- Locks a plug-in module by gripping behind its bay's 1 mm face plate. 60,000 a year.
- Datum: axis of the M3 x 0.5 lock screw that carries it; seen from the front.
- Stowed, it stays within 4.5 mm to the left. The screw's drag then swings it 90° clockwise.
- The plate begins 4.75 mm to the left. Catch at least 1.5 mm of it; reach 7.6 mm from the axis at most, so that the arm swings past the pad below.
- Stops: stowed, the duct's roof on the right, 2.05 mm above the axis from 4 mm out and 1.9 mm from 8 mm out; swung out, a pad whose face is 1.15 mm to the left, 7.6 to 12.5 mm below. The screw turns with up to 0.5 N·m.
- The screw then draws it forward onto a 4 mm steel shoulder, with 830 N, its face 0.2 mm past the plate's free position.
- It may stay tight on that shoulder and must still swing in behind the plate.
- Depth behind the plate: 6 mm, shared with a light spring.

An M3 thread that carries 830 N wants about one diameter of length, so I blank the pawl from 3 mm DC01 steel. On the shoulder the pull gives 830 / 5.5 mm² = 150 MPa.

The arm reaches 6.8 mm from the axis, which catches 2.05 mm of plate, and is 7.4 mm wide. Stowed, it hangs down and stays 3.7 mm to the left.

A tail at right angles to it, 11.3 mm long, finds both stops: its upper edge meets the roof, its lower edge the pad. At 9 mm out, 0.5 N·m presses with 55 N.

A pawl left tight on the shoulder would hit the plate's edge by 0.2 mm. The arm's leading side therefore has a 12° ramp, about 0.65 mm deep where it begins. It ends beside the shoulder's seat, which stays whole.

The hole is narrower than the strip is thick, so it is drilled and tapped, not pierced. The ramp is ground; zinc plating follows.

The model, in OpenSCAD:

```openscad
/* Pawl. Its wide arm rides up a ramp onto the face plate and grips it; its long tail stops it at both ends of the swing. */

$fn = 96;
eps = 0.01;

LOCK_D = 3;
SHOULDER_D = 4;
PAWL_W = 7.4;
PAWL_T = 3;
PAWL_REACH = 6.8;
// the arm's lead-in begins 0.65 deep, and ends beside the shoulder's seat
PAWL_RAMP = 12;
PAWL_RAMP_SKEW = 20;
PAWL_CREST = SHOULDER_D / 2 + 0.2;
// the pawl's tail swings between the duct's roof and a pad on its left wall
TAIL_L = 11.3;
TAIL_LOW = -1.15;
TAIL_HIGH = 1.85;
PAWL_OUTLINE = [  // x, y, radius
    [-PAWL_W / 2, -PAWL_REACH, 1.5],
    [PAWL_W / 2, -PAWL_REACH, 1.5],
    [PAWL_W / 2, TAIL_LOW, 1.5],
    [TAIL_L, TAIL_LOW, 1.2],
    [TAIL_L, TAIL_HIGH, 1.2],
    [3.4, TAIL_HIGH, 1],
    [1.55, PAWL_W / 2, 3],
    [-PAWL_W / 2, PAWL_W / 2, PAWL_W / 2]
];

// arc that rounds corner p, on the way from a to b
function corner(a, p, b) =
    let (
        u = [p.x - a.x, p.y - a.y],
        v = [b.x - p.x, b.y - p.y],
        heading = atan2(u.y, u.x),
        turn = atan2(u.x * v.y - u.y * v.x, u * v),
        r = p[2] * sign(turn),
        start = [p.x, p.y] - u / norm(u) * p[2] * tan(abs(turn) / 2),
        centre = start + r * [-sin(heading), cos(heading)],
        steps = max(1, round($fn * abs(turn) / 360))
    )
    [for (i = [0 : steps])
        let (h = heading + turn * i / steps)
        centre + r * [sin(h), -cos(h)]];

module rounded_polygon(points) {
    n = len(points);
    polygon([
        for (i = [0 : n - 1])
            each corner(points[(i + n - 1) % n], points[i], points[(i + 1) % n])
    ]);
}

// ramp on the arm's leading side
module ramp() {
    rotate([0, 0, PAWL_RAMP_SKEW])
        translate([-PAWL_CREST, 0, PAWL_T])
            rotate([0, -PAWL_RAMP, 0])
                translate([-PAWL_W, -TAIL_L, 0])
                    cube([PAWL_W + eps, 2 * TAIL_L, PAWL_T]);
}

module pawl() {
    difference() {
        linear_extrude(PAWL_T)
            rounded_polygon(PAWL_OUTLINE);
        ramp();
        translate([0, 0, -eps])
            cylinder(d = LOCK_D, h = PAWL_T + 2 * eps);
    }
}

pawl();
```
